An enclosed 2.2 kW motor is cooled by air drawn in through a grille at its back and blown forward along the housing. Please design the fan. It runs at up to 1,500 rpm, in either direction, in dusty, damp air up to 40 °C.

Positions run backwards from the shoulder on the shaft:
- Shaft: Ø20.02 seat from the Ø24 shoulder to a circlip at 24. A 6 x 6 x 18 key is centred at 12 and stands 2.5 mm proud.
- Cowl: Ø198 bore. From 17 it curves, then slopes in at 45° to the grille, whose inner face is at 41.
- At the top a flat guard plate, 92 mm above the axis, reaches back to 5.
- In front, the brake's hand release swings to within 19 mm of the shoulder.

The air must get past the fan's rim to reach the brake and the fins. The only loads are the air and the fan's own spin. Yearly need: 4,000.

Since the motor runs both ways, the nine blades are straight and radial, and move the same air in either direction. They stand on the grille side of a closed disc. Air enters at the middle, is thrown outwards and turns forward round the rim; the disc keeps it from short-cutting through the centre.

- **Ø170.** This leaves a 14 mm ring inside the cowl for the air and 7 mm under the guard plate.
- **Blades 26 high.** They end 15 mm before the grille. Towards the hub they drop to 12 mm, which opens the way in.
- **Hub 24 long.** It fills the space between shoulder and circlip. The key drives it even if the plastic loosens on a warm shaft.

Rim speed is only π × 0.17 × 25 = 13 m/s, so polypropylene is strong enough, and it doesn't mind damp. The fan is injection moulded with walls of about 1.5 to 3 mm. Blades and hub taper 0.6° and leave a plain two-part mould. The bore is reamed to Ø20 to give a light press fit.

The model, in CadQuery:

```python
"""Fan."""

import cadquery as cq

FAN_HUB_L = 24
FAN_BORE = 20
FAN_D = 170
FAN_WALL = 2.5
BLADES = 9
BLADE_L = 26
FAN_KEY_W = 6


def keyed(radius, reach, width):
    """A circle with a rectangle from its centre out to x = reach."""
    return cq.Sketch().circle(radius).push([(reach / 2, 0)]).rect(reach, width).reset().clean()


reamed = True

bore, key_top = FAN_BORE / 2, FAN_BORE / 2 + 2.8

blades = (
    cq.Workplane("XY")
    .polarArray((FAN_D / 2 + bore) / 2, 0, 360, BLADES)
    .rect(FAN_D / 2 - bore - 2, FAN_WALL - 0.5)
    .extrude(BLADE_L, taper=0.6)
)
envelope = (
    cq.Workplane("XZ")
    .polyline([
        (0, 0),
        (FAN_D / 2 - 3, 0),
        (FAN_D / 2 - 4, BLADE_L - 2),
        (FAN_D / 2 - 6, BLADE_L),
        (50, BLADE_L),
        (20, 12),
        (0, 12),
    ])
    .close()
    .revolve(360, (0, 0, 0), (0, 1, 0))
)
disc = cq.Workplane(obj=cq.Solid.makeCone(FAN_D / 2, FAN_D / 2 - 0.1, FAN_WALL))
hub = (
    cq.Workplane("XY")
    .placeSketch(keyed(bore + 3.2, key_top + 3, 12))
    .extrude(FAN_HUB_L, taper=0.6)
)

# drafted from both ends
keyway = (
    cq.Workplane("XY")
    .placeSketch(keyed(bore - 0.2, key_top + 0.11, FAN_KEY_W + 0.22))  # DIN 6885
    .extrude(FAN_HUB_L / 2, taper=0.55)
)

part = (
    blades.intersect(envelope)
    .union(disc)
    .union(hub)
    .cut(keyway)
    .cut(keyway.mirror("XY", (0, 0, FAN_HUB_L / 2)))
)
if reamed:
    part = part.cut(cq.Workplane("XY").circle(bore).extrude(BLADE_L))

result = part
```
